A 45 g satellite receiver stands on a short mast on a drone's arm, its top 105 mm above the arm's axis. The mast's foot is a saddle on the upper half of the arm; we need the lower half that clamps it there. The arm is an anodised aluminium extrusion, eight-sided, 38 mm over its flats, with 5 mm corner radii and flats at top, bottom and both sides. It must not be drilled. The saddle is 18 mm long along the arm. Its ears end 0.5 mm above the arm's axis and have tapped M3 holes 27 mm to either side. The compass in the receiver must not turn or creep under vibration. Two go on each aircraft, 6,000 a year.

The arm's flats can stop the mast from turning, provided that the clamp really bears on them. The strap's hollow is therefore made 0.06 mm too shallow, so that it bears on the bottom flat and the two slanted ones beside it. Its ears end 0.5 mm below the arm's axis, which leaves 1 mm between the halves, so the screws pull on the arm and not ear against ear.

Glass-filled nylon is stiff and does not disturb the compass. The strap is 18 mm long like the saddle, about 3 mm thick round the arm and 4 mm at the ears, where two 3.4 mm holes let the screws through to the saddle's threads.

The hollow's upright sides flare by 4°. That leads the strap onto the arm, and lets the mould shut on a slope there. The mould parts at the ears' flat faces and needs no slides.

CAD program (build123d, mm):

```python
"""Mast strap. The origin is on the arm's axis, with x along the arm. It is drawn upside down: z points down when it is fitted."""

import math
from build123d import *

DRAFT = 0.6
M3_CLEAR = 3.4
INNER_AF = 38
INNER_CORNER = 5
MAST_CLAMP_W = 18
MAST_SCREW_Y = 27
STRAP_EAR = 4.5
SADDLE_PINCH = 0.06     # each half bears on three of the arm's flats
SADDLE_FLARE = 4        # degrees: leads the clamp onto the arm, and lets its mould shut on a slope


def lean(height, angle=DRAFT):
    """How far a drafted wall of this height leans in."""
    return abs(height) * math.tan(math.radians(angle))


def turned(point, angle):
    c, s = math.cos(math.radians(angle)), math.sin(math.radians(angle))
    return (point[0] * c - point[1] * s, point[0] * s + point[1] * c)


def both_sides(half):
    """A whole outline from its right half."""
    return [*half, *((-p[0], *p[1:]) for p in reversed(half))]


def rect(x0, x1, y0, y1):
    return [(x0, y0), (x1, y0), (x1, y1), (x0, y1)]


def regular(flats, sides):
    return [turned((flats / 2 / math.cos(math.pi / sides), 0), (k + 0.5) * 360 / sides) for k in range(sides)]


def inset(points, by):
    """The outline moved inward, with mitred corners."""
    area = sum(a[0] * b[1] - a[1] * b[0] for a, b in zip(points, [*points[1:], points[0]]))
    moved = []
    for k, p in enumerate(points):
        before, here, after = (Vector(q[0], q[1]) for q in (points[k - 1], p, points[(k + 1) % len(points)]))
        u, v = (here - before).normalized(), (after - here).normalized()
        shift = Vector(-u.Y - v.Y, u.X + v.X) * (math.copysign(1, area) * by / (1 + u.dot(v)))
        moved.append((p[0] + shift.X, p[1] + shift.Y))
    return moved


def outline(points, z=0, on=Plane.XY, corner=0):
    """A sketch through the points at height z over a plane, with rounded corners if wanted."""
    face = Face(Wire.make_polygon([(x, y, z) for x, y in points]))
    return on * (face.fillet_2d(corner, face.vertices()) if corner else face)


def stacked(points, levels, on=Plane.XY, corner=0):
    """A solid through levels (height, inset) of one outline."""
    if corner:
        return Solid.make_loft([outline(inset(points, by), z, on, corner - by).outer_wire() for z, by in levels], ruled=True)
    return faceted([[(*p, z) for p in inset(points, by)] for z, by in levels], on)


def faceted(rings, on=Plane.XY):
    sides = [[a[k - 1], a[k], b[k], b[k - 1]] for a, b in zip(rings, rings[1:]) for k in range(len(a))]
    return on * Solid(Shell([Face(Wire.make_polygon(f)) for f in (rings[0], *sides, rings[-1])])).fix()


def drafted(points, z0, z1, widest=0, angle=DRAFT, on=Plane.XY, corner=0):
    """An extrusion from z0 to z1 whose walls lean in from the height at which it is widest."""
    return stacked(points, [(z, lean(z - widest, angle)) for z in sorted({z0, min(max(widest, z0), z1), z1})], on, corner)


def spun(profile, on=Plane.XY):
    """A profile (radius, height) revolved about the normal of a plane."""
    return on * Solid.revolve(Face(Wire.make_polygon([(r, 0, h) for r, h in profile])), 360, Axis.Z)


def pin(d, z0, z1, at=(0, 0), widest=None, angle=DRAFT, on=Plane.XY):
    """A round boss or core pin; with widest, it is drafted from that height."""
    levels = [z0, z1] if widest is None else sorted({z0, min(max(widest, z0), z1), z1})
    radii = [(d / 2 - (0 if widest is None else lean(z - widest, angle)), z) for z in levels]
    return on * (Pos(*at) * spun([(0, z0), *radii, (0, z1)]))


def cut(*solids):
    add(list(solids), mode=Mode.SUBTRACT)


ALONG_X = Plane.YZ                                              # sketch x is y, sketch y is z


def saddle_room(half):
    flat, corner = regular(INNER_AF, 8)[0]
    return stacked(both_sides([(flat + lean(2 * corner, SADDLE_FLARE), -corner), (flat, corner - SADDLE_PINCH), (corner, flat - SADDLE_PINCH)]), [(-half, 0), (half, 0)], ALONG_X, INNER_CORNER)


MAST_SCREWS = [(0, MAST_SCREW_Y), (0, -MAST_SCREW_Y)]


def mast_clamp_half():
    """A saddle over the inner arm, with two ears; 1 mm stays between the halves."""
    half, ear = MAST_CLAMP_W / 2, MAST_SCREW_Y + 5
    flat, corner = regular(INNER_AF, 8)[0]
    with BuildPart() as saddle:
        extrude(outline(both_sides([(ear, 0.5), (ear - 0.2, STRAP_EAR), (flat + 3.2, STRAP_EAR), (flat + 3, corner + 1.3), (corner + 1.3, flat + 3)]), on=ALONG_X), half, both=True)
        add(drafted(rect(-half, half, -ear, ear), 0.5, 30, 0.5, 1, corner=5), mode=Mode.INTERSECT)
        cut(saddle_room(half))
    return saddle.part


with BuildPart() as strap:
    add(mast_clamp_half())
    cut(*(pin(M3_CLEAR, 0, 9, p) for p in MAST_SCREWS))

result = strap.part
```
